- Where it sits: on the end of a piston rod in a 12 mm air cylinder, between the rod's shoulder and a ring magnet that works position switches.
- Job: keep the narrow shoulder from pressing on the brittle magnet, and back a soft bumper.
- Datum: the rod's shoulder, a flat 5.4 mm across. Behind it the rod is 4 mm.
- Magnet: 11 mm outside, 4.1 mm bore, against the spacer's far face.
- Bumper: a urethane ring, 10.5 mm across, round the rod against the near face. It can press with 500 N in a blow.
- Clamping: the M4 piston thread is tightened to 1 N·m, about 1,250 N.
- It must not disturb the magnet's field.
- 3,000 a year.

The clamp force enters through a small ring: π/4 × (5.4² - 4.1²) = 9.7 mm², so 1,250 N gives 129 MPa. 6061-T6 carries that, with a yield strength near 275 MPa, and aluminium does not disturb the magnet's field.

The spacer is 2 mm thick. If the force spreads at 45°, it reaches the magnet over a width of 5.4 + 2 × 2 = 9.4 mm, instead of the shoulder's narrow edge.

The outside is 11 mm, the same as the magnet. That covers the magnet's whole face, backs the 10.5 mm bumper fully and stays 0.5 mm clear of the cylinder wall. The 4.1 mm bore centres the ring on the rod. It is turned from bar and faced on both ends, so that the magnet lies flat, with 0.2 mm chamfers on the rims.

The part in CadQuery (millimetres):

```python
"""Magnet spacer."""

import cadquery as cq

EDGE = 0.2
MAGNET_D = 11
MAGNET_SPACER_L = 2
STACK_HOLE_D = 4.1

d = MAGNET_D
bore = STACK_HOLE_D
length = MAGNET_SPACER_L
edge = EDGE

result = (
    cq.Workplane("XY")
    .circle(d / 2)
    .extrude(length)
    .faces("<Z or >Z")
    .edges()
    .chamfer(edge)
    .faces(">Z")
    .workplane(origin=(0, 0, length))
    .hole(bore)
)
```
